Background: each wheel axle of a tunnel rover passes a rubber lip seal that keeps mud out of its bearings. The lip needs a running surface that can be replaced without changing the axle.

Requirements, measured outward from the outer bearing's face:
- Sit on a 12 mm axle seat that ends at 9.5 mm.
- Fill the space from the bearing's inner ring at 0 to the aluminium wheel hub at 10 mm. A 3.1 mm slot crosses the hub's face.
- Carry the axle nut's clamp load between them: 12 N m on M8, about 7.5 kN.
- Run in a 16 × 24 × 5 mm lip seal that stands from 1 to 6 mm.
- The seal comes already pressed into its cap, and is pushed over the part blind from the hub's side.
- 30 rpm, in grit and wet mud.
- Four a year.

Grit under the lip wears a groove into a soft shaft, so the part is stainless 420, turned and hardened through. The bore and the 16 mm running face are then ground, the face by plunging, so that no spiral marks pump dirt past the lip.

The bore is 12.02 mm, a locating fit. The length is 10 mm, and both faces carry the clamp load.

The blind assembly shapes the hub end. A cone 2.5 mm long falls from 16 to 14 mm, about 22°, and opens the lip gently instead of folding it. The cone starts at 7.5 mm, beyond the seal, so the lip always runs on the cylinder.

It also narrows the face against the hub to a ring from 12.6 to 14 mm, of which the hub's slot leaves 25 mm². At 7.5 kN that is 300 MPa, which the hardened sleeve carries easily and a high-strength aluminium hub can still take.

The part in CadQuery (millimetres):

```python
"""Seal sleeve. The lip seal runs on its hardened and ground face, and the hub is clamped against its end."""

import cadquery as cq

LEAD = 0.3  # lead-in on shaft ends and bores
SLIP = 0.02  # locating fit
CAP_S = 66
BEARING_BORE = 12
BEARING_W = 8
SPACER_L = 17
BEARING_S = (CAP_S + SPACER_L, CAP_S + 2 * SPACER_L + BEARING_W)
SHOULDER_S = BEARING_S[1] + BEARING_W
SEAL_BORE = 16
SEAL_LEAD = (1, 2.5)  # the cone that opens the lip as the cap goes on: 22 degrees, from 14 across
HUB_S = 126

SEAL_SLEEVE_L = HUB_S - SHOULDER_S

outside, bore, (radial, axial) = SEAL_BORE / 2, (BEARING_BORE + SLIP) / 2, SEAL_LEAD

result = (
    cq.Workplane("XZ")
    .polyline([
        (bore + LEAD, 0),
        (outside - LEAD, 0),
        (outside, LEAD),
        (outside, SEAL_SLEEVE_L - axial),
        (outside - radial, SEAL_SLEEVE_L),
        (bore + LEAD, SEAL_SLEEVE_L),
        (bore, SEAL_SLEEVE_L - LEAD),
        (bore, LEAD),
    ])
    .close()
    .revolve(360, (0, 0, 0), (0, 1, 0))
)
```
